- Job: carry heat between a thermoelectric module and a finned sink on the other side of an insulated wall.
- Datum: centre of the module's face.
- The module is 40 × 40 mm. The sink's flat face lies 10 mm from it and is larger than the opening.
- The opening through wall and insulation is 66 × 46 mm with 3 mm corners.
- Two M3 screws clamp sink, this part and module together. They pass at (27, −8) and (−27, 8) mm, with the long side of the opening along the first axis.
- Heat: up to 100 W in either direction, with at most 5 K lost in this part.
- Condensation is possible.
- 800 a year.

The gap fixes the thickness at 10 mm; what remains is to conduct well and leave the clamp screws free. Aluminium 6061 conducts about 167 W/(m K). Counting only the 40 × 40 mm under the module, 100 W loses 100 × 0.010 / (167 × 0.0016) = 3.7 K, inside the 5 K allowed.

The block is 64 × 40 mm. Its length takes in both screws, so they also guide it, and it leaves 1 mm at each end of the opening and 3 mm along each side. The two holes are 3.4 mm, clear for M3, and their edges stay 5.3 mm outside the module.

It is milled from bar: two parallel faces that matter and two through holes from one side. There are no threads, since the screws bite in the part beyond.

The part in build123d (millimetres):

```python
"""Heat spacer."""

import math
from build123d import *

RIGHT = (1, 0, 0)
BACK = (0, 1, 0)
UP = (0, 0, 1)
ADD = Mode.ADD
CUT = Mode.SUBTRACT
PLATE = 2
M3_CLEAR = 3.4


def seat(x, y, z, way=UP, turn=0):
    """A place whose z axis points the given way."""
    return Plane((x, y, z), BACK if way[0] else RIGHT, way).location * Rot(0, 0, turn)


def on(places, patterns):
    """A pattern repeated on one or several places."""
    return [a * b for a in (places if isinstance(places, (tuple, list)) else [places]) for b in patterns]


def sunk(places, depth):
    """The same seats, further in along their own axes."""
    return on(places, [Pos(0, 0, -depth)])


def path(points, closed=False):
    """The edges of a line through points; a point may be ((u, v), radius) to round that corner."""
    corners = [(Vector(*p[0]), p[1]) if isinstance(p[0], tuple) else (Vector(*p), 0) for p in points]
    spans = []
    for k, (here, radius) in enumerate(corners):
        if not radius:
            spans.append([here])
            continue
        back, ahead = ((corners[i % len(corners)][0] - here).normalized() for i in (k - 1, k + 1))
        half = math.radians(back.get_angle(ahead)) / 2
        middle = here + (back + ahead).normalized() * (radius / math.sin(half) - radius)
        spans.append([here + back * radius / math.tan(half), middle, here + ahead * radius / math.tan(half)])
    edges = []
    for k, span in enumerate(spans):
        if len(span) == 3:
            edges.append(Edge.make_three_point_arc(*span))
        if (closed or k + 1 < len(spans)) and (span[-1] - (goal := spans[(k + 1) % len(spans)][0])).length > 1e-6:
            edges.append(Edge.make_line(span[-1], goal))
    return Wire(edges)


def outline(points):
    return Face(path(points, closed=True))


def rectangle(u0, u1, v0, v1, radius=0):
    return [(corner, radius) for corner in ((u0, v0), (u1, v0), (u1, v1), (u0, v1))]


def across(axis, at):
    """The sketch plane across an axis: (y, z) across x, (x, z) across y, (x, y) across z."""
    return {"x": Plane.YZ.offset(at), "y": Plane.XZ.offset(-at), "z": Plane.XY.offset(at)}[axis]


def prism(axis, shape, start, end, mode=ADD):
    """An outline or face extruded along an axis."""
    face = across(axis, start) * (shape if isinstance(shape, Face) else outline(shape))
    extrude(face, end - start, dir={"x": RIGHT, "y": BACK, "z": UP}[axis], mode=mode)


def block(x0, x1, y0, y1, z0, z1, mode=ADD):
    prism("z", rectangle(x0, x1, y0, y1), z0, z1, mode)


def rod(places, d, z0, z1, mode=ADD):
    """A cylinder on each seat, from z0 to z1 along the seat's axis."""
    with Locations(*on(places, [Pos(0, 0, (z0 + z1) / 2)])):
        Cylinder(d / 2, abs(z1 - z0), mode=mode)


def drill(places, d, depth=PLATE, start=0):
    """A hole into each seat, beginning start below it."""
    rod(places, d, -start, -start - depth, CUT)


SINK_BASE = 6
SINK_CLEARS = [seat(27, -8, SINK_BASE), seat(-27, 8, SINK_BASE)]
SPACER = (64, 40, 10)  # carries the heat through a zone's foam lining, to the inner sink

w, d, h = SPACER
with BuildPart() as spacer:
    block(-w / 2, w / 2, -d / 2, d / 2, 0, h)
    drill(sunk(SINK_CLEARS, SINK_BASE - h), M3_CLEAR, h)

result = spacer.part
```
